Each leg of a toy quadcopter shows a light, so that the pilot can tell which way it points.
Datum: rotor axis x 0, x outward, ground z 0, mm.
- The leg's outer face slants from x 1.66 at z 5.5 to x 9.53 at z 22.5. Its rebate between those heights is 6.4 wide and 1.2 deep along x; the opening behind is 5.5 wide, z 6.3 to 21.7.
- A 3 mm LED lies along x at z 18.5: back of its flange at x 0.6, flange 1 thick and 3.8 across, dome tip at x 5.76. The leg does not hold it; this part must.
- The motor's can begins at x −6.25.
- The face meets grass and knocks on landing.
- Quantity: 400,000 a year.

The piece must pass light, take knocks and carry the LED. Polycarbonate does the first two, and moulding lets me add a socket at no extra cost.

The plate is 1.2 mm thick along x, as deep as the rebate, so it lies flush with the slanted face and grass has no edge to catch. It is 6.44 mm wide, a slight press in the 6.4 mm rebate, which holds it while the cement sets.

The LED lies level although the face slants, so the socket grows from the back of the plate along x. Its bore is 3.06 mm with a round end for the dome, and it starts at x 1.6, where the LED's flange stops against it. That stops the LED only on its way outward: the bore is 0.06 mm wider than the LED, so it could slide back toward the motor. A bead of epoxy round the flange, on the socket's end, must hold it, and has to set before the lens goes into the leg. LED and lens go into the leg together from outside. The mould opens along the socket too, so no slide is needed.

CAD program (CadQuery, mm):

```python
"""Light lens."""

import math
import cadquery as cq

ARM_LOW = 24.6
LEG_FIN = [(2.3, -1.6, 9.0), (3, 0.1, 9.1), (4.5, 1.2, 9.2), (ARM_LOW, 10.5, 9.8)]  # z, outer face, thickness
LENS_W, LENS_Z, LENS_T, LED_Z = 6.4, (5.5, 22.5), 1.2, 18.5


def tan(degrees):
    return math.tan(math.radians(degrees))


def fin_face(z):
    """x of the leg's slanted outer face at that height."""
    (z0, x0, _), (z1, x1, _) = LEG_FIN[2:]
    return x0 + (x1 - x0) * (z - z0) / (z1 - z0)


def slanted(front, back, half, z0, z1):
    """A slab along the leg's outer face, between two offsets from it."""
    rim = [(fin_face(z0) + back, z0), (fin_face(z0) + front, z0), (fin_face(z1) + front, z1), (fin_face(z1) + back, z1)]
    return cq.Workplane("XZ").polyline(rim).close().extrude(half, both=True)


LED_X = 0.6  # back of the lamp's flange

lens = slanted(0, -LENS_T, LENS_W / 2 + 0.02, LENS_Z[0] + 0.05, LENS_Z[1] - 0.05)

# Socket for a 3 mm LED
front = fin_face(LED_Z) + 1
high = front - (LED_X + 1)
socket = cq.Workplane(
    obj=cq.Solid.makeCone(5.3 / 2, 5.3 / 2 - high * tan(0.6), high, cq.Vector(front, 0, LED_Z), cq.Vector(-1, 0, 0))
)
lens = lens.union(socket.intersect(slanted(-LENS_T / 2, -9, 3, 10, 24)))
lens = lens.cut(cq.Workplane("YZ", origin=(LED_X + 1, 0, LED_Z)).circle(3.06 / 2).extrude(2.7))
lens = lens.cut(cq.Workplane("YZ", origin=(LED_X + 3.7, 0, LED_Z)).sphere(1.53))

result = lens
```
